A toy robot's back has an opening over five AA cells of 23 g each, and this part closes it so that a child needs a tool to reach them, even after a drop. Take the middle of the opening on the outer skin as datum, with y up and z inward. The recess is 79.4 × 59.4 mm and 1.6 mm deep. It has a narrow ear, 9.4 mm wide at its end, down to y = −39.2, and two notches 7.4 mm wide at x = ±22.5 up to y = 35.2. Behind the notches, windows 7.1 mm wide run under the skin to y = 37.5, between z = 1.6 and 5.6. At (0, −34) a pocket 8.8 mm across and 4 mm deep leads to an M3 thread that starts at z = 8.5; its captive screw has a head 5.6 mm wide and 2.4 mm high. 50,000 are needed a year.

The opening asks for a flush lid that cannot be pried off. I mould it in ABS as a 1.6 mm plate with 0.2 mm of gap all round, so it fills the recess level with the skin. One fastener is enough if the far edge hooks in. Two tabs fill the notches, and a tongue on each, 1.4 mm thick and 6.7 mm wide, reaches 2 mm further under the skin. The tongues start 0.15 mm below the plate's inner face, so they slide in as the door is swung shut.

At the other end a dimple 2.5 mm deep and 6 mm wide sinks the screw's head just below the surface. Its floor is 1.5 mm thick, and its 3.2 mm hole lets the M3 thread through; a washer behind it can then keep the screw in the door. The tool's parting steps up under the tongues, so no slide is needed.

A flat plate alone does not meet the drop. If a fall stops the robot at 100 g with the cells thrown against the door, they push with 5 × 0.023 × 981 = 113 N. The flat plate, held only at the screw and the tongues 70 mm apart, then bows by about 10 mm (ABS, 2,300 MPa), which draws its ends some 4 mm together and pulls the 2 mm tongues out. So its inner face has four ribs, 1 mm thick and 4 mm high, from y = −26 to 26 at x = ±7.5 and ±22.5, where they lie in the valleys between the cells. They raise the plate's second moment of area from 27 to about 150 mm⁴ and cut the bow to about 2 mm. That draws the ends together by only 8/3 × 2² / 70 = 0.15 mm, so the tongues stay hooked. Crosswise the ribs add nothing: the corners beside the ear, 40 mm from the screw, can still spring out by some 6 mm, but a cell is 14 mm thick and stays in.

CAD program (FreeCAD, mm):

```python
"""Battery door. ."""

import math
import FreeCAD as App
import Part
from FreeCAD import Vector


def flipped(outline):
    return [(-x, y) for x, y in reversed(outline)]


def both_hands(*points):
    return [*points, *flipped(points)]


RIB_DRAFT = 0.6
DOOR_THICK = 1.6
DIMPLE, DIMPLE_D, DIMPLE_FLOOR = 2.5, 8.4, 1.5  # the seat of a door's screw
DOOR_SCREW_OUT = 34
DOOR_TAB = (7, 5.5)
DOOR_TONGUE = (2, 1.4)
DOOR_RIB = (1, 4, 26)  # thickness, height and half length of the ribs between the cells
CAPTIVE_SCREW = (3, 10)
CELL_PITCH = 15
BAY_LONG = 56


def wire(points):
    return Part.makePolygon([*points, points[0]])


def post(x, y, z0, z1, d, grow=RIB_DRAFT):
    """A boss or cored hole along z: d across at z0, opening by its draft toward z1."""
    high, at, way = abs(z1 - z0), Vector(x, y, z0), Vector(0, 0, z1 - z0)
    if grow:
        return Part.makeCone(d / 2, d / 2 + high * math.tan(math.radians(grow)), high, at, way)
    return Part.makeCylinder(d / 2, high, at, way)


def drafted_rib(x, thick, end, z0, z1):
    """A rib along y, centred on x, that narrows by its draft from z0 to z1."""
    sections = []
    for z, inset in ((z0, 0), (z1, (z1 - z0) * math.tan(math.radians(RIB_DRAFT)))):
        a, b = thick / 2 - inset, end - inset
        sections.append(wire([Vector(x - a, -b, z), Vector(x + a, -b, z), Vector(x + a, b, z), Vector(x - a, b, z)]))
    return Part.makeLoft(sections, True, True)


DOOR_END = BAY_LONG / 2 + 1.5
DOOR_HINGE = DOOR_END + DOOR_TAB[1]


def door_tabs(cells):
    return [way * 0.3 * cells * CELL_PITCH for way in (1, -1)]


def door_outline(cells, play):
    """Round the middle of its bay, with z inward: an ear for the screw at one end, two tabs at the other."""
    wide, end, x, tab = cells * CELL_PITCH / 2 + 2 + play, DOOR_END + play, door_tabs(cells)[0], DOOR_TAB[0] / 2 + play
    return both_hands((4.5 + play, -DOOR_SCREW_OUT - 5 - play), (5.8 + play, -end), (wide, -end), (wide, end),
                      (x + tab, end), (x + tab, DOOR_HINGE + play), (x - tab, DOOR_HINGE + play), (x - tab, end))


cells = 5

(reach, thick), wide = DOOR_TONGUE, DOOR_TAB[0] / 2 - 0.15
low, high, tip = DOOR_THICK + 0.15, DOOR_THICK + 0.15 + thick, DOOR_HINGE + reach
rib, tall, end = DOOR_RIB
valleys = [(k + 1 - cells / 2) * CELL_PITCH for k in range(cells - 1)]
side_view = [(DOOR_HINGE - 2.6, 1), (DOOR_HINGE, 1), (DOOR_HINGE, low), (tip - 0.6, low), (tip, low + 0.5), (tip, high), (DOOR_HINGE - 1.2, high)]

plate = Part.Face(wire([Vector(x, y, 0) for x, y in door_outline(cells, 0)])).extrude(Vector(0, 0, DOOR_THICK))
seat = post(0, -DOOR_SCREW_OUT, DIMPLE + DIMPLE_FLOOR, 1, DIMPLE_D)
tongues = [Part.Face(wire([Vector(x - wide, y, z) for y, z in side_view])).extrude(Vector(2 * wide, 0, 0)) for x in door_tabs(cells)]
# The ribs keep the plate from bowing under the cells in a drop, which would pull the tongues out
ribs = [drafted_rib(x, rib, end, 1, DOOR_THICK + tall) for x in valleys]
lid = plate.multiFuse([seat, *tongues, *ribs]).removeSplitter()

lid = lid.cut(post(0, -DOOR_SCREW_OUT, DIMPLE, -1, DIMPLE_D - 2.4))
lid = lid.cut(post(0, -DOOR_SCREW_OUT, 0, 9, CAPTIVE_SCREW[0] + 0.2, 0))

result = lid
Part.show(result)
```
